Design the sliding carrier for an oil mist collector's three wedge filters, which is lifted out by hand.

Its top centre is the datum, y toward the user. Each filter has a 126 × 410 mm frame that rests on top, at x −130, 0 and 130. The frames carry their load to their ends. The body below is 114 × 380, tapering to 51 wide; rivet heads near its middle add 3 mm at each end.

Two rails, 54 mm down, span x ±196 to ±228. They push up 460 N each. On each, a stop 4 mm high spans y 185 to 201 and must halt the carrier after 270 mm.

Side guides are 424 apart. Their lips, 2 mm above its top, reach in to x ±196 over y ±175. The rails drop 12 mm before it slides. Two skids 7.5 mm high, made separately, are welded on top at x ±200, y −210 to −180; they run under the lips and keep the drawn carrier from tipping. The back wall is at y −218, the cabinet's front at 237.8. The rails may wait a few millimetres high. Loaded wet, it weighs 19 kg. Make 300 yearly.

The carrier slides on steel, where paint would scrape off. I make it from 3 mm S235, laser cut, bent and zinc plated.

It is a downturned tray, 420 × 436 mm, with 2 mm a side in the guides. The 115 × 381 mm windows have a narrower 388 mm cut for the rivets.

The frames load the front and back edges, about 153 N at each of three places. That bends an edge with 230 × 208 − 153 × 130 = 28,000 N·mm. A 30 mm rim alone takes that at 28,000 / (3 × 30² / 6) = 62 MPa.

The sides are 54 mm runners, ramped at the rear to climb onto the rails. Ahead of y −85 they are 4 mm shallower and rest on the stops. The step there meets the stops after 185 + 85 = 270 mm. The carrier's middle is then 270 − 201 = 69 mm past the rails' ends, and but for the lips its 19 kg would tip out. The skids meet them after rising 2 + 12 − 7.5 = 6.5 mm, a lean of 3°; without skids the top's rear edge would rise 14 mm to the lips, a lean of nearly 6°. Under the lips the skids hold it down with 186 × 69 / (201 − 75) = 102 N, or 51 N each. They must be welded on before plating.

Hand holds at y 20 are then 52 mm ahead of the cabinet.

The part in build123d (millimetres):

```python
"""Filter plate. Two runners slide on the rails, each with a ramped nose, a heel that meets the stop, and a hand hold; the end rims stay clear.

Drawn upside down: from the top's centre, z runs down and y to the rear."""

from math import radians, tan
from build123d import *

T3 = 3
T4 = 4
NEAR, FAR = SIDES = (-1, 1)
FILTER_PITCH = 130
WEDGE_H = 450
WEDGE_W = 114
WEDGE_D = 380
TAPER = 4
PLATE_W, PLATE_D, PLATE_RIM, RUNNER_H, RUNNER_NOSE = 420, 436, 30, 54, (30, 15)
HAND_HOLD, HAND_HOLD_AT = (120, 25), (20, 28.5)  # ahead of the plate's middle, under its top
CLAMP_L = 410
CLAMP_PLAY = 1
RAIL_L = CLAMP_L - 2 * T3 - 2 * CLAMP_PLAY
STOP, PULL_OUT = (20, 16), 270
FROM_X = (Align.MIN, Align.CENTER)
CUT = Mode.SUBTRACT


def flange(edge, toward, length, height, t, angle=90, leg=None):
    """A flange that starts at the middle of a sheet's edge; a negative angle folds it down."""
    axis = Axis((0, 0, 2 * t), (0, -1, 0)) if angle > 0 else Axis((0, 0, -t), (0, 1, 0))
    with BuildPart() as p:
        with BuildSketch(Plane.YZ):
            Rectangle(length, t, align=(Align.CENTER, Align.MIN))
        revolve(axis=axis, revolution_arc=abs(angle))
        add(Box(height - 2 * t, leg or length, t, align=(*FROM_X, Align.MIN), mode=Mode.PRIVATE).rotate(axis, abs(angle)))
    return Pos(*edge) * Rot(Z=toward) * p.part


def wedge_half(drop):
    return WEDGE_W / 2 - drop * tan(radians(TAPER))


x, y, (nose_l, nose_h) = PLATE_W / 2 - 2 * T3, PLATE_D / 2 - 2 * T3, RUNNER_NOSE
heel = PULL_OUT + STOP[1] - RAIL_L / 2
with BuildPart() as p:
    with BuildSketch():
        Rectangle(2 * x, 2 * y)
        with GridLocations(FILTER_PITCH, 0, 3, 1):
            RectangleRounded(WEDGE_W + 1, WEDGE_D + 1, 1, mode=CUT)
            RectangleRounded(2 * wedge_half(WEDGE_H) + 2, WEDGE_D + 8, 1, mode=CUT)  # passes the rivet heads
    extrude(amount=T3)
    for s in SIDES:
        add(flange((s * x, 0), 90 - 90 * s, 2 * y, RUNNER_H, T3, leg=PLATE_D))
        add(flange((0, s * y), 90 * s, 2 * x, PLATE_RIM, T3))
    with BuildSketch(Plane.YZ):
        with Locations((PLATE_D / 2, RUNNER_H)):
            Polygon((0, 0), (-nose_l, 0), (0, -nose_h), align=None)
        with Locations((heel, RUNNER_H)):
            Rectangle(PLATE_D, T4, align=Align.MAX)
        with Locations((-HAND_HOLD_AT[0], HAND_HOLD_AT[1])):
            SlotOverall(*HAND_HOLD)
    extrude(amount=PLATE_W, both=True, mode=CUT)

result = p.part
```
